- Keeps rain out of an electronics tray where three motor leads pass through its deck.
- The opening is a round-ended slot, 4.5 x 12 mm, in a 2.5 mm aluminium deck.
- Lead diameter 1.8 mm. From the slot's centre, along its length, they stand at -3, 0 and 3 mm.
- On the motor's side there is a window 7 x 16 mm and 4 mm high, centred on the slot.
- No load but vibration and the leads' light pull. Motor and leads get warm.
- It must go in by hand and come out again for repairs.
- 480 a year.

Rain and vibration ask for a soft plug that grips both the slot and the leads. Silicone stands the motor's warmth, and a small mould forms the three holes cleanly.

The nose is 5.3 x 12.8 mm, or 0.8 mm over the slot each way, so it is squeezed all round. It is as long as the deck is thick, and a 0.6 mm chamfer starts it in the slot. The holes are 1.5 mm for leads of 1.8 mm, which stretches the rubber by a fifth. Between them 1.5 mm of rubber remains.

A flange of 5.8 x 14.5 x 1.5 mm stops the plug from being pushed through. It overlaps the slot by 0.65 mm at the sides and 1.25 mm at the ends, and fits the motor's window with at least 0.6 mm to spare.

CAD program (CadQuery, mm):

```python
"""Phase seal. Shuts the deck's slot round the motor's leads; z = 0 is its flange's back"""

import cadquery as cq

DECK_T = 2.5
LEAD_SLOT = (4.5, 12)
PHASE_D = 1.8
PHASES = (-3, 0, 3)
SEAL_OVER, SEAL_GRIP, SEAL_FLANGE = 0.8, 0.85, 1.5  # the nose's oversize, the holes as a share of each lead, and the flange's thickness

width, length = LEAD_SLOT
seal = (
    cq.Workplane("XY")
    .slot2D(length + 2.5, width + 1.3, 90)
    .extrude(SEAL_FLANGE)
    .faces(">Z")
    .workplane()
    .slot2D(length + SEAL_OVER, width + SEAL_OVER, 90)
    .extrude(DECK_T)
    .faces(">Z")
    .edges()
    .chamfer(0.6)
    .faces(">Z")
    .workplane()
    .pushPoints([(0, y) for y in PHASES])
    .hole(round(SEAL_GRIP * PHASE_D, 1))
)

result = seal
```
